- Inner member of a slip clutch that joins a bronze worm wheel to a fixed 25 mm spindle. It slips at 20 Nm.
- Datum: the wheel's mid-plane, on the axis.
- Wheel: bore 34, from -5 to 5. Friction rings, 54 x 34.2 x 1, lie against both faces.
- A 2 mm pressure plate lies on the upper ring, from 6 to 8. It must turn with the hub yet slide along it.
- A disc spring above presses everything down with 4.6 kN and must never land on the hub.
- Below, the hub stands on a bearing's inner ring, 35 to 43.5 across, at -16.
- Spindle key 6 x 6 x 10, its middle at -10.5.
- A magnetic encoder ring, 42 x 54 x 5, turns with the hub, under the lower friction ring.
- Runs in worm grease. 200 a year.

Everything here is concentric, so the hub is turned from C45 with sleeve, friction face and bore in one chucking.

The sleeve, 33.97 across, guides the wheel and ends at 7.6, so the spring at 8 clears it by 0.4. The friction flange is 54 across and 2 thick. About 3 kN of the spring load falls outside its 42 mm neck, which bends the flange's root to roughly 107 MPa. The neck carries the encoder ring against the flange's back and stands on the bearing's inner ring.

Two flats, 30 apart, start at 5.5 and hold the pressure plate. Its half of the torque goes into the hub there, and none reaches the spring.

The keyway is broached right through. At 20 Nm the key presses with 1,600 N on about 4 x 2.5 mm of straight flank: 160 MPa, which C45 takes and aluminium would not for long. Over the middle of the keyway 1.7 mm of sleeve remains, over its corners 1.4 mm. Blackened, as it lives in grease.

The model, in build123d:

```python
"""Clutch hub."""

from functools import cache
from build123d import *

LEAD = 0.5  # lead-in chamfer of seats and shaft ends
KEY = (6, 16)
KEY_DEPTH = 3.5
FACE = 10
PAN_TEETH, TILT_TEETH = 60, 80  # catalogue sets of a throated wheel and a ground worm, which bears along a line; the mesh is packed with polyglycol worm gear grease
CLUTCH_BORE = 25
WHEEL_BORE = 34
HUB_FLATS = 30
LINING = (34.2, 54, 1)
PLATE_T = 2
CLUTCH_FLANGE = [(13, -16), (20.5, -16), (21, -15.5), (21, -8), (27, -8), (27, -6)]
CLUTCH_KEY = (6, 10)
TILT_RECESS = (56, 6.5)  # diameter and depth of a recess in the 80-tooth wheel, which takes the upper lining, plate and spring; the 60-tooth wheel has none


def section(profile):
    """A half section (r, z), to be revolved about z."""
    return Face(Wire.make_polygon([(r, 0, z) for r, z in profile]))


def hub_keyway(radius, key=KEY, depth=KEY_DEPTH):
    """How far the keyway of a hub reaches from its axis."""
    return radius - depth + key[0] + 0.3


def keyway(width, reach, low, high):
    extrude(Face(Wire.make_polygon([(0, -width / 2, low), (reach, -width / 2, low), (reach, width / 2, low), (0, width / 2, low)])), high - low, (0, 0, 1), mode=Mode.SUBTRACT)


def web_top(teeth):
    """The face of a wheel on which the pressure plate's lining lies."""
    return FACE / 2 - TILT_RECESS[1] * (teeth == TILT_TEETH)


def spring_seat(teeth):
    return web_top(teeth) + LINING[2] + PLATE_T


def clutch_profile(teeth):
    """The sleeve carries wheel, linings and pressure plate, and ends 0.4 short of the spring."""
    r, bore, top = WHEEL_BORE / 2 - 0.015, CLUTCH_BORE / 2, spring_seat(teeth) - 0.4
    return [*CLUTCH_FLANGE, (r, CLUTCH_FLANGE[-1][1]), (r, top - 0.3), (r - 0.3, top), (bore + LEAD, top), (bore, top - LEAD), (bore, CLUTCH_FLANGE[0][1] + LEAD)]


def flats_start(teeth):
    return web_top(teeth) + LINING[2] / 2


@cache
def make_clutch_hub(teeth):
    """In its wheel's coordinates. It carries the encoder ring, so that a slip loses no position."""
    with BuildPart() as hub:
        revolve(section(clutch_profile(teeth)), Axis.Z)
        keyway(CLUTCH_KEY[0], hub_keyway(CLUTCH_BORE / 2), CLUTCH_FLANGE[0][1], spring_seat(teeth))
        with Locations((0, 0, flats_start(teeth))), PolarLocations(HUB_FLATS / 2, 2, 90):
            Box(4, WHEEL_BORE, 4, align=(Align.MIN, Align.CENTER, Align.MIN), mode=Mode.SUBTRACT)
    return hub.part


result = make_clutch_hub(PAN_TEETH)
```
